A leaf of a table is held up by two hinged arms that lock just past straight. This is the arm nearer the frame. Datum: its frame pivot, x towards the knee pivot, y up when locked.

- Both pivots have 4.9 mm shoulders, 2.8 mm long, and lie 112 mm apart.
- The frame's tab lies 0.3 mm behind the arm, which sweeps across it.
- The other arm's 4 mm stop pin, centred at (96, -9), must meet the lower edge.
- A tension spring runs in front of the arm from a stud near the frame pivot to (106, -16) when locked. It pulls up to 33 N.
- Locked, the strut carries 80 N and is 203 mm long.
- A finger must be able to pull the knee down with at most 30 N. The spring holds it with 0.38 N m.
- 800 a year, without press tools.

The arm is laser-cut from 2.5 mm DC01 steel, then drilled, reamed, deburred and zinc-plated. On a 2.8 mm shoulder that thickness leaves 0.3 mm of end play. A 14 mm width puts the lower edge at y = -7, where the stop pin touches. A strut of this section buckles at about 900 N over 203 mm, eleven times its load.

The pivot holes are 5 mm, for 0.1 mm of clearance. An ear of 5 mm radius at (7, 11) carries the spring's stud. Its 3 mm hole is countersunk behind, so that the stud's tail can be set flush and pass over the tab.

The release is a ring in the same sheet, 20 mm inside for a finger and 4 mm wide, centred at (52, -18). Pulled down there, about 53 mm out from the frame pivot, it needs some 16 N against the spring and 3 N against the leaf's weight, before friction. Left square and sharp from the laser, the ring's edges could cut the finger that pulls on them with these 19 N. So both edges of the ring's hole are rounded to 0.5 mm with a radius cutter, before the arm is plated.

The model, in FreeCAD:

```python
"""Long arm. From the apron's rivet along x to the knee, with the release ring and the spring's ear."""

import FreeCAD as App
import Part
from FreeCAD import Vector

SHEET = 2.5
ARM = 14
LONG_ARM = 112
PIVOT = 5
RING_AT, RING_OUTER, RING_INNER = (52, -18), 28, 20
RING_ROUND = 0.5  # on both edges of the ring's hole, for the finger
STUD_TAIL = 3
STUD_SINK = 4.5
LOBE_R = 5
EAR_AT = (7, 11)


def slot(start, end, radius):
    along = (end - start).normalize() * radius
    side = Vector(-along.y, along.x, 0)
    outline = [
        Part.Arc(start + side, start - along, start - side),
        Part.LineSegment(start - side, end - side),
        Part.Arc(end - side, end + along, end + side),
        Part.LineSegment(end + side, start + side),
    ]
    wire = Part.Wire([curve.toShape() for curve in outline])
    return Part.Face(wire).extrude(Vector(0, 0, SHEET))


ear = slot(Vector(EAR_AT[0], 0, 0), Vector(*EAR_AT, 0), LOBE_R)

ring_at = Vector(*RING_AT, 0)
ring = Part.makeCylinder(RING_OUTER / 2, SHEET, ring_at).cut(
    Part.makeCylinder(RING_INNER / 2, SHEET, ring_at)
)
hole_edges = [
    e
    for e in ring.Edges
    if isinstance(e.Curve, Part.Circle) and abs(e.Curve.Radius - RING_INNER / 2) < 1e-6
]
ring = ring.makeFillet(RING_ROUND, hole_edges)

arm = slot(Vector(0, 0, 0), Vector(LONG_ARM, 0, 0), ARM / 2)
arm = arm.fuse(ear).fuse(ring).removeSplitter()

for x in (0, LONG_ARM):
    arm = arm.cut(Part.makeCylinder(PIVOT / 2, SHEET + 2, Vector(x, 0, -1)))

# the stud's hole, with a 90 degree countersink from below
sink_depth = (STUD_SINK - STUD_TAIL) / 2
arm = arm.cut(Part.makeCylinder(STUD_TAIL / 2, SHEET + 2, Vector(*EAR_AT, -1)))
arm = arm.cut(Part.makeCone(STUD_SINK / 2, STUD_TAIL / 2, sink_depth, Vector(*EAR_AT, 0)))

result = arm
Part.show(result)
```
